The shaft of a 750 W servo motor carries everything that turns, at up to 7,000 rpm. Stations run rearward from the mounting face. The machine takes a 19 h6 end from −35 mm, with a 6 × 6 × 25 key over 15.5 mm of steel and an M6 thread 20 mm deep. A pressed seal sleeve starts at −3.5 mm and a bearing of 20 mm bore lies from 5.5 to 17.5. The rotor core, bore 22 with a 3 mm key that reaches in to a radius of 10.2, lies with its end plates from 22.5 to 66.5. A brake hub, bore 17 with a 5 × 5 × 10 key and a circlip, lies from 78 to 90, and a bearing of 15 mm bore from 114.2 to 123.2. Behind it an encoder hub with a 9 mm bore is clocked and held by an M4 screw. Loads are 392 N across at the tip, 147 N rearward along the axis and 8.37 N m; 200,000 a year.

Parts arrive from both ends, so the shaft steps down both ways from one 24 mm collar. The front bearing stops on one side of it and the core on the other. C45 bar is turned, and the seats are ground between centres. A tapped hole with a straight mouth would give those centres no seat, so each opens in a 60° countersink, 8 mm wide at the M6 thread and 6 mm at the M4. Both are 1.7 mm deep, and the M6 thread still reaches down to 20 mm.

Bending peaks at the middle of the front bearing: 392 × 46.5 / 785 = 23 MPa, which plain C45 bears easily.

Both bearing journals are 0.012 mm over size. The core's seat is a straight knurl of 22.02 mm, with a keyway that runs out over the 20 mm waist behind it. The hub's seat is 17.016 mm; behind the circlip's groove the shaft drops to 16.97, so the rear bearing's shoulder remains while the hub slides on freely. That shoulder takes the 147 N along the axis at under 15 MPa.

The rear journal ends 0.3 mm inside the bearing's face, so the encoder hub clamps on the inner ring and not on the shaft. A flat 4 mm from the axis clocks that hub. The two keyways for keys are 0.02 mm tight.

The model, in OpenSCAD:

```openscad
// Shaft.

$fn = 96;
eps = 0.01;

END_D = 18.99;
END_L = 35;
END_BEVEL = 1.2;
END_THREAD = 6;
END_THREAD_L = 20;
// 60 degree seats for the grinding centres, in the mouths of the tapped holes
END_CENTRE_D = 8;
TAIL_CENTRE_D = 6;
// the keyway is P9
KEY_W = 6;
KEY_L = 25;
KEY_FLOOR = 6;
KEY_GRIP = 0.02;
PLAIN_LENGTH = 107.3;
BRAKE_SECTION = 34.2;
LENGTH = PLAIN_LENGTH + BRAKE_SECTION;
COVER_L = 19.3;
COVER_AT = LENGTH - COVER_L;
LEAD_IN = 0.5;
PITCH = [[2, 0.4], [3, 0.5], [4, 0.7], [6, 1], [10, 1]];
COVER_PILOT_H = 2.5;
FRONT_BEARING = [20, 42, 12, 27];
REAR_BEARING = [15, 32, 9, 20.4];
SEAT_GRIP = 0.012;
FRONT_BEARING_AT = 5.5;
FRONT_BEARING_END = FRONT_BEARING_AT + FRONT_BEARING[2];
ENCODER_AT = COVER_AT + COVER_PILOT_H;
REAR_LIP_T = 1.5;
REAR_BEARING_END = ENCODER_AT - REAR_LIP_T;
REAR_BEARING_AT = REAR_BEARING_END - REAR_BEARING[2];
SLEEVE_L = 9;
STACK_L = 40;
STACK_AT = 24.5;
STACK_END = STACK_AT + STACK_L;
CORE_BORE = 22;
CORE_GRIP = 0.02;
CORE_KEY_W = 3;
CORE_KEYWAY_R = 10.05;
BALANCE_T = 2;
COLLAR_D = 24;
WAIST_D = 20;
CORE_SEAT_END = STACK_END + BALANCE_T + 1;
HUB_AT = 78;
HUB_L = 12;
HUB_BORE = 17;
HUB_GRIP = 0.016;
HUB_WAY_D = 16.97;
HUB_KEY_W = 5;
HUB_KEY_L = 10;
HUB_KEY_AT = 79;
HUB_KEY_SUNK = 3;
CLIP_GROOVE_D = 16.2;
CLIP_GROOVE_W = 1.1;
CLIP_GROOVE_AT = HUB_AT + HUB_L + 0.1;
TAIL_D = 8.98;
TAIL_FLAT = 4;
TAIL_THREAD_L = 9;
TAIL_FLAT_AT = REAR_BEARING_END + 0.9;
TAIL_END = ENCODER_AT + 4.7;

function slope(height, angle) = height * tan(angle);

function tap_drill(d) = d - lookup(d, PITCH);

// A blind tapped hole that goes down from z = 0; its mouth is a 60 degree seat for a centre.
module tapped_hole(d, thread_l, drill_l, centre_d) {
    core = tap_drill(d) / 2;
    rotate_extrude()
        polygon([
            [0, eps], [centre_d / 2, eps], [centre_d / 2, 0],
            [d / 2, -slope((centre_d - d) / 2, 60)], [d / 2, -thread_l],
            [core, -thread_l], [core, -drill_l], [0, -drill_l - slope(core, 31)]
        ]);
}

// [diameter, z of its end]
SHAFT_STEPS = [
    [END_D, FRONT_BEARING_AT - SLEEVE_L - 1],
    [FRONT_BEARING[0] + SEAT_GRIP, FRONT_BEARING_END],
    [COLLAR_D, STACK_AT - BALANCE_T],
    [CORE_BORE + CORE_GRIP, CORE_SEAT_END],
    [WAIST_D, HUB_AT],
    [HUB_BORE + HUB_GRIP, CLIP_GROOVE_AT + CLIP_GROOVE_W / 2],
    [HUB_WAY_D, REAR_BEARING_AT],
    [REAR_BEARING[0] + SEAT_GRIP, REAR_BEARING_END - 0.3],
    [TAIL_D, TAIL_END]
];
STEP_BEVEL = 0.3;

// The outline from tip to tail as [radius, z], with a lead-in on each step.
function shaft_profile() = [
    [END_D / 2 - END_BEVEL, -END_L],
    [END_D / 2, END_BEVEL - END_L],
    for (i = [0 : len(SHAFT_STEPS) - 2])
        let (
            d = SHAFT_STEPS[i][0],
            z = SHAFT_STEPS[i][1],
            after = SHAFT_STEPS[i + 1][0],
            rise = abs(after - d) / 2,
            low = rise < 2 * STEP_BEVEL,  // a low step is all lead-in
            bevel = low ? rise : z == REAR_BEARING_AT ? STEP_BEVEL / 2 : STEP_BEVEL,
            step = after > d
                ? [[d / 2, z], [after / 2 - bevel, z], [after / 2, z + bevel]]
                : [[d / 2, z - bevel], [d / 2 - bevel, z], [after / 2, z]]
        )
        each (low ? [step[0], step[2]] : step),
    [TAIL_D / 2, TAIL_END - LEAD_IN],
    [TAIL_D / 2 - LEAD_IN, TAIL_END]
];

END_DRILL_L = END_THREAD_L + 3;
TAIL_DRILL_L = TAIL_THREAD_L + 2.5;
HUB_KEY_FLOOR = HUB_BORE / 2 - HUB_KEY_SUNK;
CORE_KEYWAY_AT = STACK_AT - BALANCE_T + STEP_BEVEL;
CORE_KEYWAY_L = CORE_SEAT_END + CORE_KEY_W - CORE_KEYWAY_AT;

// A key along z from z = 0, its floor at x = 0; a square end may run on by that much from the round end's centre.
module key(width, length, height, square_end = 0) {
    rotate([90, 0, 90])
        linear_extrude(height) {
            hull()
                for (y = [width / 2, length - width / 2])
                    translate([0, y]) circle(d = width);
            if (square_end > 0)
                translate([-width / 2, width / 2 - square_end])
                    square([width, square_end]);
        }
}

module clip_groove() {
    difference() {
        cylinder(d = WAIST_D, h = CLIP_GROOVE_W);
        translate([0, 0, -eps])
            cylinder(d = CLIP_GROOVE_D, h = CLIP_GROOVE_W + 2 * eps);
    }
}

difference() {
    rotate_extrude()
        polygon([[0, -END_L], each shaft_profile(), [0, TAIL_END]]);

    translate([0, 0, -END_L])
        rotate([180, 0, 0])
            tapped_hole(END_THREAD, END_THREAD_L, END_DRILL_L, END_CENTRE_D);
    translate([0, 0, TAIL_END])
        tapped_hole(4, TAIL_THREAD_L, TAIL_DRILL_L, TAIL_CENTRE_D);

    translate([KEY_FLOOR, 0, -END_L])
        key(KEY_W - KEY_GRIP, KEY_L, KEY_W, KEY_W);
    translate([HUB_KEY_FLOOR, 0, HUB_KEY_AT])
        key(HUB_KEY_W - KEY_GRIP, HUB_KEY_L, HUB_KEY_W);
    translate([CORE_KEYWAY_R, 0, CORE_KEYWAY_AT])
        key(CORE_KEY_W, CORE_KEYWAY_L, CORE_KEY_W);

    translate([0, 0, CLIP_GROOVE_AT])
        clip_groove();

    // A flat clocks the encoder's hub
    translate([TAIL_FLAT, -TAIL_D / 2, TAIL_FLAT_AT])
        cube([2, TAIL_D, 10]);
}
```
